Eight trays hang between two mast columns, each on a cross beam. You design the plate that joins a beam's end to the column: 4,800 a year.

Datum: the column's rear edge, x to the rear, and the top of the tray floor, z up. The beam is a steel tube, 40 wide and 60 high with a 3 mm wall, from x -33 to 7 and z -62 to -2. It ends at your part and has no other opening. The column offers a flat aluminium face from x -35 to 0. Beam end and column are 9 mm apart, including about 1 mm for adjustment. A part of the moving mast passes at x -38.

With a 40 kg box on the tray, each end carries 250 N downward and 55 N m that tips the tray to the rear. Trays must come off for service.

The tipping moment matters more than the weight, so the fixing should be tall. The plate runs from z -91 to 27, past the beam above and below, with one M8 screw at each end. They are 92 mm apart, so 55 N m becomes 600 N across each screw, which friction under the head can hold.

It is 8 mm S235, which fills the gap less the 1 mm for adjustment and welds to the tube. The width of 46 stands 2 and 4 mm past the beam for the weld, and the front edge stays 3 clear of the moving mast. Both holes are at x -20, near the middle of the column's face, with their heads clear of the beam.

A 9 mm hole in the middle vents the tube, which would otherwise be sealed during welding and coating. Outline and holes are all laser-cut.

The part in FreeCAD (millimetres):

```python
"""Tray end. The column's rear edge is at x 330 here, and its face at y 335; z 0 is the top of the tray floor."""

import FreeCAD as App
import Part
from FreeCAD import Vector

COLUMN_Y = (335, 430)
TRAY_SHIM_T = 1
BEAM_X = (297, 337)
BEAM_H = 60
BEAM_END_T = 8
NORTH = Vector(0, 1, 0)
CLEARANCE = {3: 3.4, 4: 4.5, 5: 5.5, 6: 6.6, 8: 9, 10: 11, 12: 13.5}

TRAY_END_Y = (COLUMN_Y[0] - TRAY_SHIM_T - BEAM_END_T, COLUMN_Y[0] - TRAY_SHIM_T)
TRAY_SCREWS = [Vector(310, TRAY_END_Y[0], z) for z in (14, -BEAM_H - 18)]

x0, x1 = BEAM_X[0] - 2, BEAM_X[1] + 4
z0, z1 = -BEAM_H - 31, 27
part = Part.makeBox(x1 - x0, BEAM_END_T, z1 - z0, Vector(x0, TRAY_END_Y[0], z0))
part = part.makeFillet(8, [e for e in part.Edges if e.BoundBox.YLength > BEAM_END_T / 2])

bore = Part.makeCylinder(9 / 2, BEAM_END_T, Vector(sum(BEAM_X) / 2, TRAY_END_Y[0], -32), NORTH)

# Clearance holes through what the screws clamp.
clear = [Part.makeCylinder(CLEARANCE[8] / 2, BEAM_END_T + TRAY_SHIM_T, p, NORTH) for p in TRAY_SCREWS]

result = part.cut([bore] + clear)
Part.show(result)
```
